- Four battery packs stand side by side in a drone's fuselage. A stop at each end keeps them from sliding fore and aft; straps hold them down.
- Datum: top of the plywood floor, on the centre line.
- Packs: 6.4 kg each, 53 mm wide at 55 mm pitch, 194 mm high, undersides 6 mm above the floor. They are lifted straight out by hand.
- Plywood side walls stand at 113 mm to the left and right.
- At the front stop the fuselage's skin curves in to about 110 mm from the centre line at floor level, and the walls start only 24 mm up.
- One of the two stops also backs a foam pad, 210 x 44 x 6 mm, that takes up the packs' scatter in length.
- Load: 130 N lengthwise, with the aircraft pitched by 30°.
- Every gram counts against payload.
- 80 a year.

A flat plate is enough, and plywood glues straight to the plywood floor and walls. So the stop is laser-cut from 6 mm birch, with no fasteners.

It is 225.8 mm wide, which leaves 0.1 mm for glue at each wall, and 60 mm high. That backs the whole 44 mm pad and still leaves most of each 194 mm pack free for lifting out. The lower corners are cut off by 14 mm, to clear the skin at the front.

If the floor joint alone held it, 130 N at the pad's middle, 38 mm up, would bend it with 4.9 N m. Over 198 mm of 6 mm plate that is about 4 MPa. The walls share this load.

Four holes of 32 mm, one behind each pack, take out 24% of the weight. They leave 14 mm of wood above and below, and the packs bear on the rims.

The model, in build123d:

```python
"""Battery stop. One stands at each end of the packs, between the longerons."""

from build123d import *

BOND = 0.1  # glue line
PLY = 6
LONGERON_Y = 113
PACK_PITCH = 55
STOP_HIGH = 60


def across_at(x):
    """A sketch plane across the aircraft: y to the right, z up."""
    return Plane((x, 0, 0), (0, 1, 0), (1, 0, 0))


with BuildPart() as stop:
    with BuildSketch(across_at(0)) as outline:
        Rectangle(2 * (LONGERON_Y - BOND), STOP_HIGH, align=(Align.CENTER, Align.MIN))
        chamfer(outline.vertices().group_by(Axis.Y)[0], 14)
        with Locations(*[(k * PACK_PITCH / 2, STOP_HIGH / 2) for k in (-3, -1, 1, 3)]):
            Circle(16, mode=Mode.SUBTRACT)
    extrude(amount=PLY / 2, both=True)

result = stop.part
```
